On each side of a 400 kg robot base, this arm links a drive wheel to the front caster so that both stay on the floor. Datum: its pivot; distances run towards the wheel and up.

- Pivot: a 40 mm steel tube in a fork 54 mm wide.
- Caster: swivel axis at -116, top face of its mounting pad 34 up. The contact trails 20 mm in any direction and carries up to 1.76 kN.
- Drive unit: at 232, 13 up. Pilot 84 mm, six M6 x 20 screws on 97 mm through a 10 mm flange. Its wheel runs 62 mm outside the arm's middle and carries up to 0.9 kN.
- Link to the rear caster: eye at 298, 42 up, bushes 14 mm outside, up to 1.9 kN.
- Travel 2.25 degrees each way, ended by 25 mm buffers with tips at 314, 19 down, and at 112, 43 up.
- A floor plate lies 34 below the pivot, out to 166.
- 400 a year.

All joints of this arm lie in one upright plane, so it is a flat plate: 15 mm S235, laser cut. The thickness gives the drive's screws 10 mm of thread and the pilot a long seat.

In bending, the weakest section is the neck beside the caster pad, 33 mm deep. With the contact trailing outwards, 1,760 N x 81 mm / 2,706 mm³ = 53 MPa, well under 235. Elsewhere there is steel to spare, so two 36 mm holes lighten the arm. The wheel stands outside the plate and twists it between drive and pivot: 900 N x 62 mm = 56 N m. Even if the two 14 mm strips beside the hole nearer the drive took this in torsion alone, shear would be 55,800 / 1,223 mm³ = 46 MPa, against 136 at yield.

Its underside rises towards the wheel. At full droop it still clears the floor plate by about 2 mm. Two edges are cut at the travel angle, so that they meet the buffers flat.

Below the drive's bore only 12 mm of plate remain, so the six screws are turned to miss that spot. A tab locates the caster pad for welding. Bore and eye are finished after welding, parallel to the pivot.

The model, in build123d:

```python
"""Rocker arm. Drawn as seen from the side: the front caster at one end, the drive and the shackle's eye at the other, the pivot between.
The origin lies on the floor under the wheel's axle; the pivot, from which the brief measures, is at -232, 62."""

import math
from build123d import *

CLEARANCE = 20
FLOOR_T = 8
FLOOR_Z = CLEARANCE + FLOOR_T
TUB_Y = 280
TAB = 24
TAB_DEPTH = 7
THICK = 8
WHEEL_D = 150
AXLE_Z = WHEEL_D / 2
CASTER_Y = 348
CASTER_TOP = 88
CASTER_PLATE = (100, 85)
PIVOT_Y, PIVOT_Z, SWING = -232, 62, 2.25  # the rocker's pivot and its travel each way
SHACKLE_AT = (66, 104)
EYE_BUSH, EYE_LEAD = (14, 7, 20, 1), 0.4  # outside, length, flange and its thickness
NECK, ARM_HOLE = (270, 132), 36  # corner of the top edge between caster and pivot; diameter of the lightening holes
TUBE_D = 40
ARM_T = 15
BUFFER_Y, BUFFER_D, BUFFER_H = 82, 25, 15  # on the floor, under the rocker's tail
STOP_BLOCK_AT = (-120, 120)
PILOT_D = 84
FLANGE_PCD = 97


def outline(corners):
    """A polygon; a third number rounds that corner."""
    if sum(a[0] * b[1] - b[0] * a[1] for a, b in zip(corners, corners[1:] + corners[:1])) < 0:
        corners = corners[::-1]
    points, edges, ends = [Vector(*c[:2]) for c in corners], [], []
    for before, here, after, corner in zip(points[-1:] + points[:-1], points, points[1:] + points[:1], corners):
        u, v, radius = (before - here).normalized(), (after - here).normalized(), sum(corner[2:])
        leg = radius / math.tan(math.radians(u.get_angle(v) / 2))
        ends.append((here + u * leg, here + v * leg))
        if radius:
            edges.append(Edge.make_tangent_arc(ends[-1][0], -u, ends[-1][1]))
    edges += [Edge.make_line(a[1], b[0]) for a, b in zip(ends, ends[1:] + ends[:1])]
    face = Face(Wire.combine(edges)[0])
    return Sketch([face if face.normal_at().Z > 0 else -face])


def circle_of(pcd, count, start=0):
    return [(pcd / 2 * math.cos(a), pcd / 2 * math.sin(a)) for a in (math.radians(start + 360 * k / count) for k in range(count))]


def tab(middle, z=FLOOR_Z, depth=TAB_DEPTH):
    """The corners of a tab under a plate's edge, with a lead-in."""
    return [(middle - TAB / 2, z), (middle - TAB / 2, z - depth, 1.5), (middle + TAB / 2, z - depth, 1.5), (middle + TAB / 2, z)]


PAD_FACE = CASTER_TOP + THICK
FLANGE_BOLTS = circle_of(FLANGE_PCD, 6)
ARM_TIP = -CASTER_Y - CASTER_PLATE[1] / 2
CASTER_END = [(-NECK[0], NECK[1], 40), (ARM_TIP, 110, 6), (ARM_TIP, PAD_FACE), *tab(-CASTER_Y, PAD_FACE), (-TUB_Y, PAD_FACE, 10), (PIVOT_Y - 24, 31, 20),
              (PIVOT_Y + 20, 31, 30)]


def buffer_face(y, z, turn):
    """Two corners of the rocker's edge that lie flat on the buffer's tip at y, z when it has turned so far."""
    ends = [Vector(y + k * (BUFFER_D / 2 + 2) - PIVOT_Y, z - PIVOT_Z).rotate(Axis.Z, -turn) for k in (-1, 1)]
    return [(PIVOT_Y + v.X, PIVOT_Z + v.Y, 3) for v in ends]


back = buffer_face(STOP_BLOCK_AT[0], STOP_BLOCK_AT[1] - BUFFER_H, SWING)
with BuildPart() as arm:
    with BuildSketch():
        add(outline([*CASTER_END, (-62, 37, 8), (-44, 21, 15), (44, 21, 15), *buffer_face(BUFFER_Y, FLOOR_Z + BUFFER_H, -SWING), (84, 119, 14), (46, 131, 30),
                     (-46, 131, 30), (-86, 100, 20), *reversed(back)]))
        with Locations((PIVOT_Y, PIVOT_Z)):
            Circle(TUBE_D / 2 + 0.2, mode=Mode.SUBTRACT)
        with Locations((-172, 71), (-92, 68)):
            Circle(ARM_HOLE / 2, mode=Mode.SUBTRACT)
        with Locations(SHACKLE_AT):
            Circle(EYE_BUSH[0] / 2, mode=Mode.SUBTRACT)
        with Locations((0, AXLE_Z)):
            Circle(PILOT_D / 2, mode=Mode.SUBTRACT)
            with Locations(*FLANGE_BOLTS):
                Circle(3, mode=Mode.SUBTRACT)
    extrude(amount=ARM_T)
    chamfer(arm.edges().filter_by(GeomType.CIRCLE).filter_by(lambda e: round(2 * e.radius, 2) in (PILOT_D, EYE_BUSH[0])), EYE_LEAD)

result = arm.part
```
